The focus knobs of a microscope hold its head up by friction alone. At each end of the shaft a turning hub is sprung against a fixed boss with 50 N, both of painted metal, and the piece between them should give about 0.16 N m, smoothly and without grease.

Measured from the boss face: the face is 35.8 mm across, and in its middle sits a bush flange 15 mm in diameter and 1 mm high. The hub presses with a flat ring from 30.2 to 33.4 mm in diameter. The hub's central boss is set back 0.6 mm behind that ring and must never touch the bush flange, also after years of wear.

The piece may slip on either face. There are two in each product, 5,000 a year in all.

At a mean radius of 15.9 mm and a friction of 0.2, the hub gives 0.2 x 50 x 15.9 = 159 N mm, which is the drag asked for. Acetal against painted metal should come near that value and runs dry; the exact drag is to be tested, and the spring force can correct it.

The hub's ring covers 160 mm², so the pressure is only 50 / 160 = 0.3 MPa.

A flat ring is enough. Its 15.4 mm hole centres it on the bush flange with 0.2 mm of play all round. Its 34 mm outside covers the whole hub ring and stays within the boss face. At 1 mm thick it is level with the flange, so the hub's central boss clears the flange by 0.6 mm, and that much may wear away. I laser-cut it from sheet, with no tool to pay for.

The part in CadQuery (millimetres):

```python
"""Friction washer."""

import cadquery as cq

FOCUS_KNOB = dict(neck=34, start=48, boss=48.6, rim=81, d=63, face=57, end=98, flutes=30, bore=7.96)

result = cq.Workplane("XY").circle(FOCUS_KNOB['neck'] / 2).circle(15.4 / 2).extrude(1)
```
